Cooks want to watch the food while a stirrer turns under this lid, on a round pan heated with 5 kW. Heights count from the pan's rim, which is 306 mm across and may stand 8 mm off centre when the lid comes down. The lid hangs on a hub with a flat face, 50 mm across, 60 mm above the rim. A plastic housing round the hub, 104 mm across, ends level with that face. An M36 thread passes down from it, with an O-ring on a 32.4 mm seat of 2.5 mm cord, and a 92 mm hand nut clamps from below.

An arm crosses 72 mm above the rim, outside 52 mm radius. Stirrer parts reach 86 mm radius and 29 mm height. A user leaning on the head presses with 160 N. Steam must escape, and the lid is washed daily in hot alkaline detergent. Quantity: 2,000 a year.

Clear, steam-proof and resistant to hot alkali rules out polycarbonate, which crazes in that wash. PPSU stands all three and is moulded with an even 3.5 mm wall.

A sunken centre meets the hub at 60 mm. Round it the crown rises to 68 mm, 4 mm under the arm, and gives the food room. Outside, a flat brim rests on the pan. Its skirt lies 2 mm off the rim, then flares at 35 degrees to 329 mm across, enough to catch a pan 8 mm off.

Two pairs of curved slots, about 50 × 8 mm each, let out steam. At 5 kW some 2.2 g/s boils off, which leaves at about 2.4 m/s, so no pressure builds up. Plain openings 20 mm wide would let a finger through to the turning stirrer, which rides up to 39 mm below the crown's top. So a 4 mm bar parts the slots of each pair; behind a slot 8 mm wide, ISO 13857 asks for only 20 mm.

A push from above comes through the hub's face, not the nut. From that face's edge at 25 mm to the crown at 77 mm, 160 N bends the wall with 53 N mm per mm, or about 26 MPa, if the housing takes no share. PPSU yields near 70 MPa. The tool fills through the middle, and the sprue is then bored out to 36.3 mm. That squeezes the O-ring 22%, and a small chamfer leads it in. A tab on the brim gives the fingers a hold.

CAD program (build123d, mm):

```python
"""Lid, in its place on the machine: z counts from the table, and the pan's rim lies at z = 251."""

import math
from build123d import *

DECK_Z = 175
SKIRT_Z = 311
HUB_THREAD = 36
LID_T, LID_D, LID_CROWN, LID_WELL, LID_SHOULDER, LID_FOOT, LID_SKIRT_Z = 3.5, 329, 319, 77, 131, 146, 241
LID_PLAY, LID_FLARE = 2, 35  # the skirt lies so near the pan's rim, and flares below it to find a pan that stands 8 off
LID_Z, LID_BORE, LID_LEAD_IN = SKIRT_Z, HUB_THREAD + 0.3, 0.6
VENT_R, VENT_W, VENT_ARC, VENT_ANGLE, TAB_R, TAB_ANGLE = (92, 104), 8, 25, 12, 154, 180  # slots too narrow for a finger, in pairs with a 4 mm bar between
PAN_RIM_R = 153
PAN_H = 76
PAN_TOP = DECK_Z + PAN_H
HIGH = (Align.CENTER, Align.CENTER, Align.MAX)


def polar(r, angle):
    return r * math.cos(math.radians(angle)), r * math.sin(math.radians(angle))


def outline(*corners):
    """A polygon; a corner (x, y, r) is rounded."""
    with BuildSketch(mode=Mode.PRIVATE) as shape:
        with BuildLine():
            Polyline(*[c[:2] for c in corners], close=True)
        make_face()
        for c in corners:
            if len(c) > 2 and c[2]:
                fillet(shape.vertices().sort_by_distance(c[:2])[0], c[2])
    return shape.sketch


def strip(path, t, r):
    """The section of a sheet that lies t to the left of path; its bends have the inside radius r, or a corner's own."""
    points = [Vector(p[:2]) for p in path]
    ways = [(b - a).normalized() for a, b in zip(points, points[1:])]
    near, far = [], []
    for p, given, before, after in zip(points, path, [ways[0], *ways], [*ways, ways[-1]]):
        turn, inside = before.cross(after).Z, given[2] if len(given) > 2 else r
        q = p + (before + after).rotate(Axis.Z, 90) * (t / (1 + before.dot(after)))
        radii = (0, 0) if abs(turn) < 1e-6 else (inside + t, inside) if turn > 0 else (inside, inside + t)
        near.append((p.X, p.Y, radii[0]))
        far.append((q.X, q.Y, radii[1]))
    return outline(*near, *reversed(far))


def arc_slot(r, start, size, width):
    with BuildSketch(mode=Mode.PRIVATE) as shape:
        SlotArc(Edge.make_three_point_arc(*(polar(r, start + size * k / 2) for k in range(3))), width)
    return shape.sketch


def revolved(section):
    """Turns a half section (radius, z) about z in the piece being built."""
    revolve(Plane.XZ * section, Axis.Z)


rim, skirt = LID_D / 2, PAN_RIM_R + LID_PLAY + LID_T
knee = LID_SKIRT_Z + (rim - skirt - 0.1) / math.tan(math.radians(LID_FLARE))
with BuildPart() as lid:
    revolved(strip([(rim, LID_SKIRT_Z), (skirt + 0.1, knee, 1), (skirt, PAN_TOP + LID_T, 1.2), (LID_FOOT, PAN_TOP + LID_T, 2), (LID_SHOULDER, LID_CROWN, 20), (LID_WELL + 5, LID_CROWN, 1), (LID_WELL, LID_Z, 1), (LID_BORE / 2, LID_Z)], LID_T, 1))
    with Locations((0, 0, LID_Z)):
        Cone(LID_BORE / 2, LID_BORE / 2 + LID_LEAD_IN, LID_LEAD_IN, align=HIGH, mode=Mode.SUBTRACT)  # lead-in for the O-ring
    for angle in (VENT_ANGLE, VENT_ANGLE + 180):  # steam openings
        for r in VENT_R:
            extrude(Pos(0, 0, LID_CROWN) * arc_slot(r, angle - VENT_ARC / 2, VENT_ARC, VENT_W), LID_T + 1, both=True, mode=Mode.SUBTRACT)
    with BuildSketch(Plane.XY.offset(PAN_TOP + 1)):
        with PolarLocations(TAB_R, 1, TAB_ANGLE):
            Rectangle(3, 22)
    extrude(amount=15, taper=1.5)  # finger tab

result = lid.part
```
